An AGV reads a code under the rack with a camera that looks up through its hollow lifting screw. The opening above the screw needs a lid that keeps dropped parts out and lets the camera see. Heights are from the lifting platform's top, in mm.

- Three standoffs with M4 threads stand on a 132 circle about the camera's axis, their tops at 40.
- The screw's end comes up to 37 when the platform is down.
- Above is a turning plate with a 155 hole round the same axis; its upper face, where racks rest, is at 52.
- The lid must come out upward through that hole, as a grease nipple lies beneath.
- The camera needs the middle 60 clear.

Make 300 a year.

Clear acrylic suits both jobs, and a laser cuts it with a clean edge; polycarbonate would char. No tool is needed for 300 discs a year.

The disc is 150 across. That leaves 2.5 mm all round inside the 155 hole, enough for the plate to turn about it and for the lid to be lifted out. Three 4.5 mm holes on the 132 circle keep nearly 7 mm of material to the rim, and they lie far outside the camera's view.

At 3 mm thick its top comes to 43. With button-head screws about 2 mm high everything stays under 46, so a rack resting at 52 never touches it. Its underside, at 40, clears the screw's end by 3.

The model, in FreeCAD:

```python
"""Centre cover. z = 0 is its underside, 40 over the lifting platform's top."""

import math
import FreeCAD as App
import Part
from FreeCAD import Vector

WALL = 3
CENTRE_COVER = (150, 132)
CLEAR = {3: 3.4, 4: 4.5, 5: 5.5, 6: 6.6, 8: 9, 10: 11, 12: 13}


def cos(degrees):
    return math.cos(math.radians(degrees))


def sin(degrees):
    return math.sin(math.radians(degrees))


def ring_of(pcd, count, start=0, at=(0, 0)):
    return [(at[0] + pcd / 2 * cos(start + 360 * k / count), at[1] + pcd / 2 * sin(start + 360 * k / count)) for k in range(count)]


CENTRE_SCREWS = ring_of(CENTRE_COVER[1], 3)

lid = Part.makeCylinder(CENTRE_COVER[0] / 2, WALL)
for x, y in CENTRE_SCREWS:
    lid = lid.cut(Part.makeCylinder(CLEAR[4] / 2, WALL + 2, Vector(x, y, -1)))

result = lid
Part.show(result)
```
